This plate closes the bottom of an oil-filled transformer tank, which stands outdoors and is also lifted by its walls. Measured from the tank's centre, the 8 mm walls stand on it with their outer faces at 365 across and 750 along; underneath, two skids cross the tank in bands from 500 to 575 along, and on top stand two core feet, 530 by 100, centred at 500 along, each located by two 22 mm pins at 235 to either side. It must hold hot mineral oil at 48 kPa, relief pressure and oil head together, and pass about 3,500 kg of core and coils into the skids; hands reach under its edges, and 200 are needed a year.

The floor has to be oil-tight and stiff, and needs no shape beyond that, so it is a plain rectangle of S235, 730 x 1,500, laser-cut and painted. Walls, skids and pins are all welded to it, which leaves no hole through which oil could leak.

The thickness is 12. Between the side walls 714 is free. Taken as a strip clamped at both walls, the plate sees 0.048 x 714^2 / (2 x 12^2) = 85 MPa, well below the steel's 235 MPa yield. The core's weight comes down on the skids' inner edges, at 500 along, and so goes into them with little bending of the plate.

The lower edges are broken by 0.5, as hands meet them and paint wears off a sharp edge first. The upper edges stay square, because they disappear in the walls' weld seam.

CAD program (FreeCAD, mm):

```python
"""Tank floor. Its upper edges lie in the walls' seam."""

import FreeCAD as App
import Part
from FreeCAD import Vector

PLATE_BREAK = 0.5
TANK_W = 730
TANK_L = 1500
FLOOR_T = 12

flat = Part.makeBox(TANK_W, TANK_L, FLOOR_T, Vector(-TANK_W / 2, -TANK_L / 2, 0))
edges = [e for e in flat.Edges if e.BoundBox.ZMax < FLOOR_T / 2]

result = flat.makeChamfer(PLATE_BREAK, edges)
Part.show(result)
```
